The tugger's wheel gearbox is open on its outer end. Please design what closes it and carries the outer end of the intermediate shaft.

Datum is the wheel axle, looking at the case's end face. The case is round below the axle, radius 85, and narrows to 144 wide higher up, ending 131 above. Two ears stick out further at the top; they need no cover. It offers M6 threads at 50 either side and 118 up, 73 and 42 up, 52 and 52 down, plus two 6 mm dowels 74 either side at axle height, standing 8 proud.

The shaft runs 65 above the axle. Its ball bearing, 47 outside, 20 bore and 14 wide, lies wholly beyond the case face, and the shaft ends flush with it. In an emergency stop the bearing pushes sideways with 3.9 kN. The case is packed with grease, which mustn't leak. Build rate: 200 a year.

Gear centres depend on where this bearing sits relative to the dowels, so seat and dowel holes are milled in one set-up. The cover is a 20 mm plate of 6061-T6.

The seat is 47 mm across and 14 deep, so the bearing sits flush with the joint face. At 3.9 kN it presses on the seat with 3,900 / (47 × 14) = 6 MPa. Behind it a 40 mm recess goes 1.5 mm deeper, which keeps the inner ring and shaft end from rubbing. The remaining 4.5 mm stays closed, so no grease can get out there.

The outline follows the case, without its ears, and stops 1 mm below its top. Six 6.6 mm holes take the screws. The dowel holes are 0.02 mm over size, so the cover locates closely but still comes off. The joint face is plain, for liquid sealant.

The model, in build123d:

```python
"""Gear cover.

The origin is on the wheel axle, 80 behind the case's end face. y points up and z into the case, so the joint face is at z = -80.
"""

from build123d import *

motor_teeth, gear_teeth, first_module = 19, 85, 1.25
counter_y = first_module * (motor_teeth + gear_teeth) / 2
case_z = -80
cover_t = 20
case_r = 85
leg_top = 131
cover_screws, cover_dowels = [(50, 118), (73, 42), (52, -52)], (74, 0)
dowel_slip = 0.02
case_waist = 72


def both(points, axis=1):
    """Each point and its mirror image."""
    return [tuple(-v if i == axis and side else v for i, v in enumerate(p)) for p in points for side in (1, 0)]


def whole(half, axis=1):
    """The corners of a symmetric outline, from those of its half."""
    return [*half, *(tuple(-v if i == axis else v for i, v in enumerate(p)) for p in reversed(half) if p[axis])]


def contour(corners, inset=0):
    """A face with these corners, rounded where a radius is given."""
    with BuildSketch(mode=Mode.PRIVATE) as sketch:
        Polygon(*[c[:2] for c in corners], align=None)
        for c in corners:
            if len(c) > 2:
                fillet(sketch.vertices().sort_by_distance((c[0], c[1], 0))[0], c[2])
        if inset:
            offset(amount=-inset, kind=Kind.INTERSECTION)
    return sketch.face()


def rod(d, start, end, at=(0, 0)):
    return Solid.make_cylinder(d / 2, end - start, Plane((*at, start)))


CLEAR = {3: 3.4, 4: 4.5, 5: 5.5, 6: 6.6, 8: 9, 10: 11, 16: 17.5}


def case_outline(*top):
    """Round under the axle, and waisted above it. top: the corners that end its half."""
    with BuildSketch(mode=Mode.PRIVATE) as outline:
        Circle(case_r)
        add(contour(whole([(case_r, 0), (case_r, 55, 30), (case_waist, 80, 30), *top], 0)))
    return outline.face()


def gear_cover_outline():
    return case_outline((case_waist, leg_top - 1, 3))


with BuildPart() as cover:
    extrude(Plane.XY.offset(case_z - cover_t) * gear_cover_outline(), amount=cover_t, dir=(0, 0, 1))
    add(rod(47, case_z - 14, case_z, (0, counter_y)), mode=Mode.SUBTRACT)
    add(rod(40, case_z - 15.5, case_z, (0, counter_y)), mode=Mode.SUBTRACT)
    with Locations(*both(cover_screws, 0)):
        Hole(CLEAR[6] / 2, 200)
    with Locations(*both([cover_dowels], 0)):
        Hole((6 + dowel_slip) / 2, 200)

result = cover.part
```
